At the rear of a dinosaur's foam torso, where an elastic skin leads on to the swinging tail, a hoop in two equal halves must hold the foam in shape; this is one half. The inside of the foam there is close to an upright oval, 767 mm high and 476 mm wide, slightly fuller than an ellipse. Each half meets the other at top and bottom on the middle plane, and meets a 20 mm cross tube 62 mm above the oval's centre. Four 8 mm lengthwise bars are welded inside it. The skin pulls with up to 230 N at each stroke, nine times a minute. Figures: 60 a year, so 120 halves.

The pull comes back at every stroke, so the welds must stand fatigue, not just one load. I take 12 mm round bar; its section modulus is 3.4 times that of 8 mm bar, so the stress at the welds falls by as much.

The bar is S355, bent cold. A true oval would need a rolled curve that changes all the way. Instead there are eight bends of 22.5 degrees with straight runs between them, which an ordinary bender makes one after another. Each run touches the oval, and the soft foam takes up the few millimetres left at the bends. The radii grow from about 100 mm at top and bottom to about 370 mm at the flank.

The straight runs also give the lengthwise bars a plain seat for their welds. Both halves are the same piece, turned over.

The model, in CadQuery:

```python
"""Torso rib A."""

import math
import cadquery as cq

HEAVY_WIRE = 12  # round bar of the hoops that the skins pull on at every stroke
HOOP_SIDES = 8  # of a rib, which is half a hoop
OUTSIDES = [384, 368, 324, 268, 238, 268, 324, 368, 384]  # how far the outside of each side lies from the middle of the hoop


def side_normal(k):
    angle = math.pi * k / HOOP_SIDES
    return cq.Vector(math.cos(angle), math.sin(angle))


d = HEAVY_WIRE
reach, turn = [outside - d / 2 for outside in OUTSIDES], math.pi / HOOP_SIDES
corners = [side_normal(k) * a + side_normal(k + HOOP_SIDES / 2) * ((b - a * math.cos(turn)) / math.sin(turn))
           for k, (a, b) in enumerate(zip(reach, reach[1:]))]
sides = [2 * corners[0].y, *((b - a).Length for a, b in zip(corners, corners[1:])), 2 * corners[-1].y]
radii = [max((min(a, b) / 2 - d) / math.tan(turn / 2) // 10 * 10, 20) for a, b in zip(sides, sides[1:])]
points = [cq.Vector(reach[0], 0), *corners, cq.Vector(-reach[-1], 0)]

path = cq.Workplane("XY").moveTo(reach[0], 0)
for before, corner, after, radius in zip(points, points[1:], points[2:], radii):
    into, out = (corner - before).normalized(), (after - corner).normalized()
    setback = radius * math.tan(turn / 2)
    start, end = corner - into * setback, corner + out * setback
    path = path.lineTo(start.x, start.y).tangentArcPoint((end.x, end.y), relative=False)
path = path.lineTo(-reach[-1], 0)

result = cq.Workplane("XZ", origin=(reach[0], 0, 0)).circle(d / 2).sweep(path)
```
